The wheels of our pool robot need a tyre that grips wet tiles and protects the robot when its carton is dropped. The same tyre fits all four corners, so 160,000 a year.

Measured outward from the wheel's inner face, the rim is 185 mm across at 1 mm, 186 at 15 and 185 at its outer edge, at 33.5. Twelve barbs stand 1.5 mm high and 10 wide on it, evenly spaced. They are steep at 14 mm, highest at 15, and ramped down to the rim at 18. The rim's outer edge has a groove 7 mm deep between radii 87.1 and 90, crossed by six ribs 2.2 mm wide that end at 33 mm. The groove's inner wall stands on to 37 mm, where its radius is 86.8. The barbs start 15° from a rib.

The axle must stand 100 mm above the floor. A wheel can put 6.1 N·m into its tyre. The tyre lies in chlorinated water and sun for years, may swell, and still mustn't come off. It is fitted by hand, without glue.

Swelling is the main threat, so the tyre doesn't rely on stretch alone. Its bore is 0.3 to 0.7 mm smaller in radius than the rim, and twelve pockets take the barbs with 0.3 mm of play along the axle and 0.6 at each side. A loosened tyre still can't walk off sideways.

A lip under the outer wall hooks 4.5 mm into the rim's groove. Six notches in it, 2.8 mm wide, take the ribs. At 6.1 N·m each rib pushes with 6.1 / 0.0885 / 6 = 11.5 N on about 10 mm², or 1.2 MPa, which a soft TPU carries.

The tyre is 200 mm across and 38 wide. A centre band stays at nearly full height, 7 mm wide at its narrowest, so it rolls evenly. Pairs of ribs on both shoulders, between pockets 1.6 and 2.2 mm deep, give edges that grip wet tiles.

It is injection moulded and parted along the middle of the tread. The lip makes the core leave toward the inner face, where the barbs' pockets end in a square step of 2.1 mm, so the core needs twelve slides that draw inward first. TPU stretches enough to be pushed over the barbs by hand. It must be a polyether grade with a UV stabiliser, because polyester TPU breaks down in water.

CAD program (FreeCAD, mm):

```python
"""Tyre. Soft tyre with a beaded centre band and pairs of ribs on both shoulders. A notched lip under its bead takes the wheel's keys, and pockets in its bore the rim's barbs."""

import math
import FreeCAD as App
import Part
from FreeCAD import Vector

DRAFT = 0.01  # of the notches in the lip, as a slope
TYRE_R, TYRE_W, TREADS, TREAD_DEPTH = 100, 38, 18, 1.6
RIM_R, BEAD_R, RIM_TOP, RIM_PARTING = 92.5, 87, 33.5, 15
KEYS, KEY_W = 6, 2.2  # that drive the tyres
BARBS, BARB_R, BARB_W, BARB_FOOT, BARB_RAMP, BARB_PLAY = 12, 94.5, 10, 14, 20, 0.3  # on the rim, in pockets of the tyre
LEVEL = App.Placement()
ALONG = App.Placement(Vector(), App.Rotation(Vector(1, 1, 1), 120))  # sketches in (y, z), heights along x
UPRIGHT = App.Placement(Vector(), App.Rotation(Vector(1, 0, 0), 90))  # sketches in (x, z)
SIDES = (-1, 1)
ORIGIN, AXIS = Vector(0, 0, 0), Vector(0, 0, 1)


def outline(points, plane=LEVEL):
    """A closed outline through (u, v), or (u, v, radius) where the corner is round."""
    places = [plane.multVec(Vector(p[0], p[1], 0)) for p in points]
    corners = []
    for k, point in enumerate(points):
        here = places[k]
        back = (places[k - 1] - here).normalize()
        on = (places[(k + 1) % len(points)] - here).normalize()
        radius = point[2] if len(point) > 2 else 0
        if radius:
            half = back.getAngle(on) / 2
            run = radius / math.tan(half)
            inward = (back + on).normalize()
            corners.append((here + back * run, here + inward * (radius / math.sin(half) - radius), here + on * run))
        else:
            corners.append((here,))
    edges = []
    for corner, following in zip(corners, corners[1:] + corners[:1]):
        if len(corner) > 1:
            edges.append(Part.Arc(*corner).toShape())
        if (corner[-1] - following[0]).Length > 1e-5:
            edges.append(Part.LineSegment(corner[-1], following[0]).toShape())
    return Part.Wire(edges)


def oblong(u0, u1, v0, v1):
    return [(u0, v0), (u1, v0), (u1, v1), (u0, v1)]


def centred(u, v, at=(0, 0)):
    return oblong(at[0] - u / 2, at[0] + u / 2, at[1] - v / 2, at[1] + v / 2)


def blend(levels):
    """A solid with straight walls between level outlines, given as (z, points)."""
    return Part.makeLoft([outline(points).translated(Vector(0, 0, z)) for z, points in levels], True, True)


def around(shape, count, start=0):
    """Copies of a shape, evenly spaced about the axis."""
    return [shape.rotated(ORIGIN, AXIS, start + k * 360 / count) for k in range(count)]


def tyre_barb(play):
    """A barb on the rim, ramped toward the outside; with play, its pocket in the tyre."""
    def plan(r, narrower):
        return oblong(RIM_R - 1, r, -BARB_W / 2 - 2 * play + narrower, BARB_W / 2 + 2 * play - narrower)

    return blend([(BARB_FOOT - play, plan(BARB_R - 0.1, 0.1)),
                  (RIM_PARTING + play, plan(BARB_R, 0)),
                  (BARB_RAMP + 3 * play, plan(RIM_R - 0.5, 0.5))])


middle, step = TYRE_W / 2, 360 / TREADS
scallop = [(-11.5, 22), (-11.5, 3.5), (-8.5, 3.5, 2), (-5, 9, 5), (5, 9, 5), (8.5, 3.5, 2), (11.5, 3.5), (11.5, 22)]

# The half section (r, z)
section = [(RIM_R + 0.6, 0), (RIM_R - 0.2, 1), (RIM_R - 0.3, RIM_TOP), (89.9, RIM_TOP), (89.7, 29), (BEAD_R + 0.3, 29), (BEAD_R, RIM_TOP), (BEAD_R, TYRE_W, 1), (97.5, TYRE_W, 5),
           (TYRE_R - 0.3, 30, 8), (TYRE_R, middle), (TYRE_R - 0.3, 7, 8), (98, 0, 3)]
tyre = Part.Face(outline(section, UPRIGHT)).revolve(ORIGIN, AXIS, 360)

# Notches in the lip, narrowing upward
notch_foot, notch_top = 28, RIM_TOP - 0.2
narrowing = 2 * DRAFT * (notch_top - notch_foot)
notch_at = (BEAD_R + 1.5, 0)
notch = blend([(notch_foot, centred(4, KEY_W + 0.6, notch_at)),
               (notch_top, centred(4 - narrowing, KEY_W + 0.6 - narrowing, notch_at))])
pockets = around(notch, KEYS)

# Treads on both shoulders
for side in SIDES:
    for turn, shape, floor in ((0, scallop, TYRE_R - TREAD_DEPTH - 0.6), (step / 2, oblong(-3, 3, 3.5, 22), TYRE_R - TREAD_DEPTH)):
        placed = [(p[0], middle + side * p[1], *p[2:]) for p in shape]
        face = Part.Face(outline(placed, ALONG)).translated(Vector(floor, 0, 0))
        pocket = face.extrude(Vector(TYRE_R + 1 - floor, 0, 0))
        pockets += around(pocket, TREADS, turn)
tyre = tyre.cut(pockets)

tyre = tyre.cut(around(tyre_barb(BARB_PLAY), BARBS, 180 / BARBS))

result = tyre
Part.show(result)
```
